Gas valves on a barbecue sit on top of their supply pipe, each sealed by a rubber gasket. This part pulls one valve and the pipe together from below.

- Pipe: 16 mm outside diameter.
- Valve: two flat seats, 5 mm above the pipe's axis and facing down, with an M4 thread in each, 16 mm to either side of the axis. The seats are 16 mm wide along the pipe and end 20 mm from the axis.
- Gasket: 2 mm thick when free. It must end up at 1.6 mm, which is so when the pipe's underside is held 13 mm below the seats.
- An assembler must not be able to squeeze it too far by tightening harder.
- Warm, outdoors, under a cover.
- 80,000 a year.

To make the squeeze independent of the screws, I let the part bottom out on the valve. It is a strap with a U under the pipe and two flat ears. From the top of the ears to the floor of the U is 13 mm, so when the ears meet the seats the gasket is at 1.6 mm, a fifth less than free.

The U is 16.4 mm wide inside, which gives the pipe 0.2 mm on each side. Its lower corners have a 6 mm inner radius, smaller than the pipe's 8 mm, so the pipe reaches the floor.

The strap is 14 mm wide and 42 mm long, with 4.5 mm holes 16 mm from the middle. I use 1.5 mm galvanised sheet, DX51D, which needs no coating afterwards. At 80,000 a year a progressive die pierces, forms and parts it; tumbling takes off the burrs.

The model, in CadQuery:

```python
"""Valve clamp. A cradle under the manifold. Origin: the manifold's axis."""

import cadquery as cq

M4_HOLE = 4.5
MANIFOLD_D = 16
CLAMP_L, CLAMP_W, CLAMP_T, CLAMP_RISE, CLAMP_SCREW_Y = 42, 14, 1.5, 5, 16

r = MANIFOLD_D / 2
wall = r + 0.2
bend_y, bend_z = wall - (r - 2), -2  # centre of the cradle's lower bend
foot_y, foot_z = wall + 2 * CLAMP_T, CLAMP_RISE - 2 * CLAMP_T  # centre of the foot's bend

half = (
    cq.Workplane("YZ")
    .moveTo(0, -r)
    .lineTo(bend_y, -r)
    .tangentArcPoint((wall, bend_z), relative=False)
    .lineTo(wall, foot_z)
    .tangentArcPoint((foot_y, CLAMP_RISE), relative=False)
    .lineTo(CLAMP_L / 2, CLAMP_RISE)
    .lineTo(CLAMP_L / 2, CLAMP_RISE - CLAMP_T)
    .lineTo(foot_y, CLAMP_RISE - CLAMP_T)
    .tangentArcPoint((wall + CLAMP_T, foot_z), relative=False)
    .lineTo(wall + CLAMP_T, bend_z)
    .tangentArcPoint((bend_y, -r - CLAMP_T), relative=False)
    .lineTo(0, -r - CLAMP_T)
    .close()
    .extrude(CLAMP_W / 2, both=True)
)

clamp = (
    half.mirror("XZ", union=True)
    .faces(">Z")
    .workplane(origin=(0, 0, 0))
    .rarray(1, 2 * CLAMP_SCREW_Y, 1, 2)
    .hole(M4_HOLE)
)

result = clamp
```
